- Closes the electronics end of a robot joint and takes heat from its power transistors. Indoor use, often knocked. 3,000 a year.
- Datum: the motor carrier's flat Ø55 rim. Depths run rearward; x points to the cable side.
- A broken pilot ring on the carrier, Ø52.32 and 1 high, has 12 mm gaps at y = ±24.6, where the carrier has M2 threads 6 deep.
- A Ø51 board has its rear side at 7.2. Round notches of Ø7.2 are centred on the two threads.
- Six transistors, 3.3 square, stand in a row at x = −13.2, y = ±12.4 overall, with faces at 8.2. They lose about 1 W, and 11 W for seconds. A soft pad, 1.5 thick, goes against them.
- Board screw heads reach 9.2.
- On the +x side the board has a tongue, 15.8 wide, that reaches x = 25.8. Its sockets stand there from 0.8 to 10.15 in depth; their plugs enter sideways.
- An indicator lamp sits at (3, 19).

The cover has to be stiff, conduct heat and fit a pilot, so it is a cup turned from 6061, milled inside and anodised black. It is 12 deep, with a 1.3 wall and a 1.2 floor. That leaves 1.6 behind the board screws.

A 5 × 26 pedestal rises 1.5 from the floor under the transistors. The gap left is 1.1, so the 1.5 pad is squeezed by 0.4.

The Ø52.4 bore slips over the pilot ring with 0.08 play. Two Ø6 bosses blend into the wall at the threads and pass the board's notches with 0.6 to spare. M2 heads sink into Ø4.2 counterbores, 2.2 deep, so nothing stands out to catch.

The window is 16.4 wide and open toward the carrier, so the cover draws off past the sockets. Its sill clears them by 0.15. A Ø2 hole shows the lamp.

The model, in CadQuery:

```python
"""Rear cover. z = 0 is its outer face and z runs forward to the carrier's rim at z = 12, so a depth in the brief is 12 - z."""

import math
import cadquery as cq

BODY_D = 55
BAND_Z = 12
RIM_CHAMFER = 0.5
BREAK = 0.2
M2 = 2
CLEARANCE = {M2: 2.4}
BORE_D = 52.4
FLOOR_T = 1.2
COVER_PCD, COVER_BOSS_D, COVER_SINK_D, COVER_SINK, COVER_FILLET = 49.2, 6, 4.2, 2.2, 2.2
PORT_W, SILL_Z = 16.4, 1.7
LED_AT, LED_HOLE_D = (3, 19), 2
PILOT_RING_H = 1
DRIVE_T = 1.2
CONTROL_T = 1
BOARD_GAP = 4
FET_X = -13.2
FET_T = 1
PAD_SIZE, PAD_T, PAD_SQUEEZE, PAD_CORNER = (5, 26), 1.5, 0.4, 1
SEAT_Z = BAND_Z - PILOT_RING_H
CONTROL_Z = SEAT_Z - CONTROL_T
DRIVE_Z = CONTROL_Z - BOARD_GAP - DRIVE_T
PEDESTAL_Z = DRIVE_Z - FET_T - PAD_T + PAD_SQUEEZE

COVER_HOLES = [(0, COVER_PCD / 2), (0, -COVER_PCD / 2)]


def bossed(workplane, bore, pcd, boss_d, blend):
    """A round room with bosses blended into its wall."""
    wall_r, boss_y, boss_r = bore / 2, pcd / 2, boss_d / 2
    # centre of the blend arc, which touches both the wall and the boss
    y = ((wall_r - blend) ** 2 + boss_y**2 - (boss_r + blend) ** 2) / (2 * boss_y)
    x = math.sqrt((wall_r - blend) ** 2 - y**2)
    # where the blend meets the wall and the boss
    wx, wy = x * wall_r / (wall_r - blend), y * wall_r / (wall_r - blend)
    k = boss_r / (boss_r + blend)
    bx, by = x * k, boss_y + (y - boss_y) * k
    return (
        workplane.moveTo(wx, -wy)
        .threePointArc((wall_r, 0), (wx, wy))
        .tangentArcPoint((bx, by), relative=False)
        .tangentArcPoint((-bx, by), relative=False)
        .tangentArcPoint((-wx, wy), relative=False)
        .tangentArcPoint((-wx, -wy), relative=False)
        .tangentArcPoint((-bx, -by), relative=False)
        .tangentArcPoint((bx, -by), relative=False)
        .tangentArcPoint((wx, -wy), relative=False)
        .close()
    )


body = (
    cq.Workplane("XY")
    .circle(BODY_D / 2)
    .extrude(BAND_Z)
    .faces("<Z")
    .edges()
    .chamfer(RIM_CHAMFER)
    .faces(">Z")
    .edges()
    .chamfer(BREAK)
)

floor = cq.Workplane("XY", origin=(0, 0, FLOOR_T))
room = bossed(floor, BORE_D, COVER_PCD, COVER_BOSS_D, COVER_FILLET).extrude(BAND_Z)

# takes the MOSFETs' heat
pedestal = (
    cq.Workplane("XY", origin=(FET_X, 0, FLOOR_T))
    .rect(*PAD_SIZE)
    .extrude(PEDESTAL_Z - FLOOR_T)
    .edges("|Z")
    .fillet(PAD_CORNER)
)

# the port window
port = cq.Workplane("XY", origin=(0, 0, SILL_Z)).box(BODY_D, PORT_W, BAND_Z, centered=(False, True, False))

screw_holes = cq.Workplane("XY").pushPoints(COVER_HOLES).circle(CLEARANCE[M2] / 2).extrude(BAND_Z)
screw_sinks = cq.Workplane("XY").pushPoints(COVER_HOLES).circle(COVER_SINK_D / 2).extrude(COVER_SINK)
led_hole = cq.Workplane("XY").center(*LED_AT).circle(LED_HOLE_D / 2).extrude(FLOOR_T)

cover = (
    body.cut(room)
    .union(pedestal)
    .cut(port)
    .cut(screw_holes)
    .cut(screw_sinks)
    .cut(led_hole)
)

result = cover
```
